A field rover needs its amber beacon where it can be seen from all sides. Design the mast.

Datum is the lower end of its socket, 303 mm above the ground. The socket is a steel tube, 200 mm long with a bore of 30.4 mm, crossed by two M6 bolts 90 and 170 mm up. The beacon sits on an aluminium plate that will be welded to the mast's top. Plate and beacon together are 153 mm high and weigh 0.6 kg, and the lamp starts 81 mm above the mast.

The lamp must clear the other equipment, so it starts at least 1600 mm above the ground. The beacon's top stays under 1900 mm. A 5 mm cable has to reach the lamp without hanging outside. People will steady themselves on the mast: allow 150 N at the top. Five a year, in all weathers.

The hand at the top governs: 150 N over the 1.18 m above the socket is 177 N m. I use aluminium tube of 30 x 4 mm in 6061-T6, sawn to 1378 mm and drilled. It slides into the 30.4 mm bore, can be welded to the plate and doesn't rust. It weighs about 1.2 kg; the same tube in steel would be 3.5 kg.

That length starts the lamp at 1762 mm and ends the beacon at 1834 mm, inside both limits.

The weakest place is the upper bolt hole. With the socket's support about 150 N m are left there, and the two 6.6 mm holes cut the section, which gives about 117 MPa. The alloy yields at more than twice that.

The 22 mm bore takes the cable. It also passes both bolts, which leave room on either side.

CAD program (CadQuery, mm):

```python
"""Beacon mast."""

import cadquery as cq

BEACON_MAST_D = 30
BEACON_MAST_WALL = 4
BEACON_MAST_L = 1378
SOCKET_D = 35
SOCKET_BOLT_ZS = (90, 170)


def round_tube(d, wall, length):
    return cq.Workplane("XY").circle(d / 2).circle(d / 2 - wall).extrude(length)


def make_beacon_mast():
    tube = round_tube(BEACON_MAST_D, BEACON_MAST_WALL, BEACON_MAST_L)
    bolt_holes = (
        cq.Workplane("YZ")
        .pushPoints([(0, z) for z in SOCKET_BOLT_ZS])
        .circle(6.6 / 2)
        .extrude(SOCKET_D, both=True)
    )
    return tube.cut(bolt_holes)


result = make_beacon_mast()
```
